- Outer support of the pin on which a cart's wheel carrier swings.
- Datum: x rearward from the drive axle, y outward from the centre line, z from the floor.
- Pin: 20 mm, axis at x -225, z 62; its inner support is a separate frame plate that must be in line.
- The carrier's thrust face runs against y 281.
- Bulkhead: 5 mm thick, front face at x -190.
- Deck bearer: 30 mm square tube, outer face at y 281, z 202 to 232.
- A keeper plate that locks the pin lies on the outer face, with two M6 screws 30 mm apart, 16 mm above the axis.
- Load: 3.1 kN upward and 0.9 kN fore and aft.
- Underside of the frame and covers at z 20; side cover from y 337.
- 1,200 needed each year.

The pin hangs 35 mm ahead of the bulkhead, so 3.1 kN also tries to turn the lug by 109 N m. I let it stand tall, from z 36 to 222. It is welded down the bulkhead and laps 20 mm of the bearer's side, which spreads that moment over 186 mm of height.

A thickness of 10 mm gives about 16 MPa under the pin and enough thread for the keeper's M6 screws. Around the pin, 16 mm of metal remains below and in front, and the lower front corner follows the same centre.

Two tabs, 20 mm high at z 70 and 160, enter the bulkhead and place the lug before welding. The laser cuts the pin's hole undersize. It is reamed together with the inner support after welding, because two holes finished beforehand would not stay in line.

CAD program (build123d, mm):

```python
"""Pivot lug. Stands on the front of the middle bulkhead, and laps the outside of the deck bearer.

x and z are the cart's; y 0 is the middle of the lug's thickness, 286 mm out from the cart's centre line.
"""

from build123d import *

DECK_Z, DECK_T = 235, 3
FRAME_TOP = DECK_Z - DECK_T
BULKHEAD_T = 5
THICK_T = 10
MID_WALL_X = (-190, -185)
PIVOT_X = -225
PIVOT_Z = 62
PIN_D = 20
LUG_R, LUG_TAB, LUG_TAB_Z = 26, 20, (70, 160)               # two tabs place the lug in the middle bulkhead
KEEPER_PITCH = 30
KEEPER_RISE = 16


def outline(corners, plane=Plane.XY):
    """A polygon; a third number at a corner is its radius."""
    with BuildSketch() as sketch:
        Polygon(*[c[:2] for c in corners], align=None)
        for x, y, radius in [c for c in corners if len(c) == 3]:
            fillet(sketch.vertices().sort_by_distance((x, y, 0))[0], radius)
    face = sketch.face()
    return plane * Sketch([face if face.normal_at().Z > 0 else -face])


def circles(places, d):
    with Locations(*places):
        Circle(d / 2, mode=Mode.SUBTRACT)


def about(size, centre=0):
    return (centre - size / 2, centre + size / 2)


root, top, low = MID_WALL_X[0], FRAME_TOP - THICK_T, PIVOT_Z - LUG_R
with BuildPart() as lug:
    with BuildSketch(Plane.XZ):
        add(outline([(root, low), (PIVOT_X - LUG_R, low, LUG_R), (PIVOT_X - LUG_R, top), (root, top)]))
        with Locations(*[(root + BULKHEAD_T / 2, z) for z in LUG_TAB_Z]):
            Rectangle(BULKHEAD_T, LUG_TAB)
        circles([(PIVOT_X, PIVOT_Z)], PIN_D)
        circles([(x, PIVOT_Z + KEEPER_RISE) for x in about(KEEPER_PITCH, PIVOT_X)], 6)
    extrude(amount=THICK_T / 2, both=True)

result = lug.part
```
